Riders with wet shoes step over the front lip of a small vehicle into its footwell, and need a floor covering that grips and hides the joint between lip and floor. Positions count from the centreline and back from a row of four 4.2 mm screws at 70 and 200 mm to either side, which hold lip and covering together. The lip's flat top starts 69 mm ahead of the row at mid-width and 35 mm ahead at 262 mm out; it meets the floor sheet 20 mm behind the row, at the same level. Wall liners, 3 mm thick, come down on top of the covering: their inner faces are 163 mm out between 133 and 317 mm back, then widen to 236 mm from 421 mm. A heel panel closes the footwell at 531 mm. Five a year.

A loose mat would creep underfoot, so this one is held at its edges: the lip's screws clamp it in front, and liners and heel panel stand on it elsewhere. I use 3 mm EPDM, which stays soft in frost and does not mind rain or sun. Smooth rubber is slippery under wet shoes, so I buy the sheet with a fine-ribbed top, 3 mm thick over the ribs, and have it cut with the ribs running from side to side, across the rider's step. The model leaves the ribs out. It is laser cut, since a cutting die would not pay for five pieces.

One piece runs from the lip to the heel panel and covers the joint between lip and floor, where dirt would collect. Its front edge stays 1 to 5 mm behind the start of the lip's curve, so no shoe catches a lifted edge.

Along the wheel wells the mat is 166 mm wide to each side, and 239 mm behind them. That is 3 mm beyond the liners' inner faces, so its cut edges disappear under their walls. Just behind the wells the mat widens along a slant, and the two corners where it reaches 239 mm lie 420 mm behind the screws. There the slant reaches at least 2 mm past the liners' inner faces; with the corners at 430 mm it would stop up to 4 mm short of them, from 392 to 426 mm back, and leave a slit. The floor sheet below has its own corners at 430 mm, which leaves up to 6 mm of mat without support where the liners stand on it, so I ask the sheet's designer to move them forward by the same 10 mm. Corners at the wells have 40 mm radii. Four 5 mm holes take the screws.

The model, in FreeCAD:

```python
"""Floor mat. Y runs back from a line 75 mm ahead of the screw row, and Z up from the mat's underside."""

import math
import FreeCAD as App
import Part
from FreeCAD import Vector

WALL = 3
FRONT_AXLE_Y = 290
REAR_AXLE_Y = 1240
TUBE = 40
FRONT_MEMBER_Y = 75
COLUMN_Y = 316
MEMBER_Y = (FRONT_AXLE_Y + COLUMN_Y + TUBE / 2, REAR_AXLE_Y - COLUMN_Y - TUBE / 2)
MAT_T = 3  # over the ribs of its top, which are not drawn
CABIN_X = 236
WELL_X = 163
HEEL_Y = MEMBER_Y[0] - TUBE / 2


def outline(corners):
    """A face in XY from corners (x, y, radius)."""
    points = [Vector(x, y, 0) for x, y, radius in corners]
    bends = []  # the start, middle and end of each corner's arc, or just the sharp corner
    for i, (x, y, radius) in enumerate(corners):
        p = points[i]
        if not radius:
            bends.append([p])
            continue
        before = (points[i - 1] - p).normalize()
        after = (points[(i + 1) % len(points)] - p).normalize()
        half_angle = before.getAngle(after) / 2
        length = radius / math.tan(half_angle)
        middle = p + (before + after).normalize() * (radius / math.sin(half_angle) - radius)
        bends.append([p + before * length, middle, p + after * length])
    edges = []
    for bend, following in zip(bends, bends[1:] + bends[:1]):
        if len(bend) == 3:
            edges.append(Part.Arc(*bend).toShape())
        edges.append(Part.LineSegment(bend[-1], following[0]).toShape())
    return Part.Face(Part.Wire(edges))


def down(places, z, d, depth):
    """Holes drilled down from the height z."""
    return [Part.makeCylinder(d / 2, depth, Vector(x, y, z), Vector(0, 0, -1)) for x, y in places]


LIP_BOLTS = [(x, FRONT_MEMBER_Y) for x in (-200, -70, 70, 200)]


def floor_plan(front):
    """The footwell from the given front corners back, round both wheel wells."""
    half = front + [(WELL_X + WALL, 190, 40), (WELL_X + WALL, 410, 40), (CABIN_X + WALL, 495, 10), (CABIN_X + WALL, HEEL_Y, 0)]
    return outline(half + [(-x, y, r) for x, y, r in half[::-1]])


face = floor_plan([(150, 10, 700), (262, 42, 6), (262, 84, 6)])
holes = down(LIP_BOLTS, MAT_T, 5, MAT_T)

result = face.extrude(Vector(0, 0, MAT_T)).cut(holes)
Part.show(result)
```
